Eight fans cool a 1U server, and they need a common mount that also keeps air from flowing back between them. x runs rearwards from the rack posts, y from the middle, z from the underside.

Each fan is 40 x 40 x 56 and weighs 110 g. Inlet faces are at x 209.5, centres at z 22.4 and y ±43.2, ±86.4, ±129.6 and ±172.8. Each comes with four rubber mounts on its inlet face, 32 apart: a 3.5 mm neck, 1.0 long and starting 0.6 from the fan, behind a 5.2 mm head. Four rubber buffers, 3 mm across and tapering to 1.6, stand 5 mm out of the rear face, also 32 apart.

The chassis floor's top is at z 1, the cover's underside at z 42.85. Cables need the space beyond y ±199, and the mainboard starts at x 283. Fans must change without tools. Pressure across the part reaches 2,400 Pa. Yearly need: 3,000.

An L of 1.0 mm galvanised steel, 394 wide, stands in front of the fans. Its wall reaches the cover's underside, so little air returns over the top. At 2,400 Pa it carries 0.394 x 0.042 x 2,400 = 40 N. The cover only lies on its upper edge and doesn't hold it forward or back, so the wall bears this alone. Its weakest strips, between neighbouring windows, are 43.2 - 38 = 5.2 mm wide, and each bears 40 x 43.2 / 394 = 4.4 N. Even with the foot's full moment, 4.4 x 21 = 92 Nmm, that is at most 92 / (5.2 x 1.0² / 6) = 106 MPa, which mild steel bears. Seven rivet holes fix the foot to the floor.

Each fan breathes through a 38 x 35 window with large corner radii. The mounts' necks sit in 3.5 mm slots. The upper slots are open at the top and the lower ones open into the window. A fan is lowered behind the wall, moved forward so that the lower heads pass the window, and dropped about 14 mm into place.

Behind each fan a tab, 36 wide, is lanced up from the foot to z 5.0. The lower buffers' undersides pass it less than 0.1 mm higher, so the fan's rear end settles on it as the rubber mounts give.

Punching and folding suit 3,000 a year without a special die.

CAD program (FreeCAD, mm):

```python
"""Fan bracket."""

import FreeCAD as App
import Part
from FreeCAD import Vector

HEIGHT = 43.85
T, R = 1.0, 0.8  # chassis sheet and its inside bend radius
TOP = HEIGHT - T  # underside of roof and covers
RIVET_HOLE = 2.5
FAN_HOLES = 32
FAN_PITCH = 43.2
FAN_X = 209.5
FAN_Z = 22.4
FAN_Y = [k * FAN_PITCH for k in range(-4, 5) if k]
BRACKET_X, BRACKET_END, BRACKET_W = FAN_X - T - 0.6, 276, 394
BRACKET_RIVETS = [(271, k * 95) for k in range(-2, 3)] + [(223, k * 3.5 * FAN_PITCH) for k in (-1, 1)]
MOUNT_NECK, FAN_REST_X, FAN_REST = 3.5, 267, (36, 3.5)  # fans drop into slots, and their rear buffers onto lances


def fillet_bend(shape, x, z, radius):
    middle = Vector(x, 0, z)
    edges = [e for e in shape.Edges if e.CenterOfMass.isEqual(middle, 1e-5)]
    return shape.makeFillet(radius, edges)


w, h, corner = 38, 35, 11
wall = BRACKET_X - T

# the cover lies on the flange, clear of the fans
profile = Part.makePolygon([
    Vector(x, -BRACKET_W / 2, z)
    for x, z in [
        (BRACKET_X, T),
        (BRACKET_END, T),
        (BRACKET_END, 2 * T),
        (BRACKET_X + T, 2 * T),
        (BRACKET_X + T, TOP),
        (BRACKET_X, TOP),
        (BRACKET_X, T),
    ]
])
bracket = Part.Face(profile).extrude(Vector(0, BRACKET_W, 0))
bracket = fillet_bend(bracket, BRACKET_X, T, R + T)
bracket = fillet_bend(bracket, BRACKET_X + T, 2 * T, R)

window = Part.makeBox(3 * T, w, h, Vector(wall, -w / 2, FAN_Z - h / 2))
window = window.makeFillet(
    corner + 5,
    [e for e in window.Edges if abs(e.tangentAt(e.FirstParameter).x) > 0.9],
)
windows = [window.translated(Vector(0, y, 0)) for y in FAN_Y]
bracket = bracket.cut(windows)

low, high = (FAN_Z + way * FAN_HOLES / 2 - MOUNT_NECK / 2 for way in (-1, 1))
for z in (low, high):  # the lower slots open into the windows
    slots = [
        Part.makeBox(3 * T, MOUNT_NECK, 14, Vector(wall, y + way * FAN_HOLES / 2 - MOUNT_NECK / 2, z))
        for y in FAN_Y
        for way in (-1, 1)
    ]
    bracket = bracket.cut(slots)

# lances: tabs cut on three sides and stood up from the middle of the sheet
width, length = FAN_REST
openings = [
    Part.makeBox(length, width, 3 * T, Vector(FAN_REST_X - length, y - width / 2, 0))
    for y in FAN_Y
]
tabs = [
    Part.makeBox(T, width, length, Vector(FAN_REST_X - T / 2, y - width / 2, 1.5 * T))
    for y in FAN_Y
]
bracket = bracket.cut(openings).fuse(tabs)

rivets = [Part.makeCylinder(RIVET_HOLE / 2, 3 * T, Vector(x, y, 0)) for x, y in BRACKET_RIVETS]
bracket = bracket.cut(rivets)

result = bracket.removeSplitter()
Part.show(result)
```
